Side by side under a drone's hopper, two of these move seed and fertiliser aft, together 100 kg/min at 0.75 kg/l and 750 rpm, with 1.2 N·m available to each. Measured aft from the trough's front face, there is room from 4 to 360 mm; the axes are 64 mm apart, and the trough and tube round each leave a radius of at least 30.1 mm. Each is fixed to a stainless shaft of 9.97 mm with two flats, 3.5 mm from its axis, from 44 to 80 and from 94 to 130 mm. Grains must not jam at the edge, and damp fertiliser must not corrode it. The yearly number is 16,000.

Each auger has to move 67 l/min, or 0.089 l a turn. At 56 mm diameter and 56 mm pitch, round a 17 mm core, a turn sweeps about 0.115 l, so 77 % of that has to come out. This is not yet shown: at 750 rpm grains also turn with the vanes, which costs output even when the auger is full. The diameter leaves 2.1 mm or more to the walls and 8 mm between the pair. Fertiliser grains are mostly 2 to 4 mm, so single ones can still wedge at the edge. Before the mould is cut, a machined pair must run at 750 rpm in the trough and tube, with seed and with fertiliser, and deliver 100 kg/min without jamming.

A true helix would need an unscrewing or many-part mould. I make every half turn a flat, sloping vane instead, so the part leaves a plain two-part mould. Thin webs close the triangular gaps where successive vanes meet, and twelve half turns take up 336 mm of the 353 mm length.

PA6-GF30 does not corrode. It is moulded straight over the shaft and fills the two flats, which then carry both torque and the thrust of the granules without a pin.

The model, in CadQuery:

```python
"""Auger. Its axis is z, which points forward from the trough's front face, so that places aft of it are negative."""

from math import hypot, radians, tan
import cadquery as cq

NUT_FLANGE = 1.5
OUTLET_Y = 112.5
FEED_D = 56
FEED_PITCH = 56
FEED_TURNS = 6
FEED_SHAFT_D = 10
FEED_START = -238
TROUGH_Y = OUTLET_Y + NUT_FLANGE + 3
FEED_SHAFT_END = 34.6
FEED_JOURNAL = FEED_SHAFT_D - 0.03
FEED_FLAT = 3.5
FEED_KEYS = (-130, -80)
FEED_KEY_LONG = 36
DISC_Y = -250
STEADY_T = 2
SCREW_TIP, SCREW_HEEL, FEED_SHAFT_TIP = FEED_START - TROUGH_Y - 4, -6, DISC_Y - TROUGH_Y - STEADY_T


def make_feed_shaft():
    shaft = (
        cq.Workplane("XY", origin=(0, 0, FEED_SHAFT_TIP))
        .circle(FEED_JOURNAL / 2)
        .extrude(FEED_SHAFT_END - FEED_SHAFT_TIP)
    )
    for z in FEED_KEYS:      # the auger is moulded into these flats, which take its torque and thrust
        flat = cq.Workplane("XY").box(9 - FEED_FLAT, 18, FEED_KEY_LONG, centered=(False, True, False))
        shaft = shaft.cut(flat.translate((FEED_FLAT, 0, z)))
    return shaft


r, start, shaft = FEED_D / 2, SCREW_TIP + 4, make_feed_shaft()

# One half turn: a sloping blade on one side of the axis, narrowing outwards, and the web at its end
run, rise = 2 * (r + 2), FEED_PITCH / 2 + 2
narrowing = (r + 1) * tan(radians(1))
blade = (
    cq.Workplane(cq.Plane(origin=(0, 0, FEED_PITCH / 4), xDir=(rise, 0, run), normal=(-run, 0, rise)))
    .polyline([(-1.8, 0), (1.8, 0), (1.8 - narrowing, r + 1), (narrowing - 1.8, r + 1)])
    .close()
    .extrude(hypot(run, rise) / 2, both=True)
)
web = (
    cq.Workplane("XZ")
    .polyline([(-6, FEED_PITCH / 4 + 3), (-r, FEED_PITCH / 2), (-6, 3 * FEED_PITCH / 4 - 3)])
    .close()
    .extrude(1.2, both=True)
)
half_turn = blade.union(web)

screw = half_turn.translate((0, 0, start))
for k in range(1, 2 * FEED_TURNS):
    screw = screw.union(
        half_turn.rotate((0, 0, 0), (0, 0, 1), 180 * (k % 2)).translate((0, 0, start + k * FEED_PITCH / 2))
    )
screw = screw.intersect(
    cq.Workplane("XY", origin=(0, 0, SCREW_TIP)).circle(r).extrude(SCREW_HEEL - SCREW_TIP)
)

hub = (
    cq.Workplane("XZ")
    .polyline([
        (0, SCREW_TIP), (7, SCREW_TIP), (8.5, SCREW_TIP + 1),
        (8.5, SCREW_HEEL - 1), (7, SCREW_HEEL), (0, SCREW_HEEL),
    ])
    .close()
    .revolve(360, (0, 0, 0), (0, 1, 0))
)

result = screw.union(hub).cut(shaft)
```
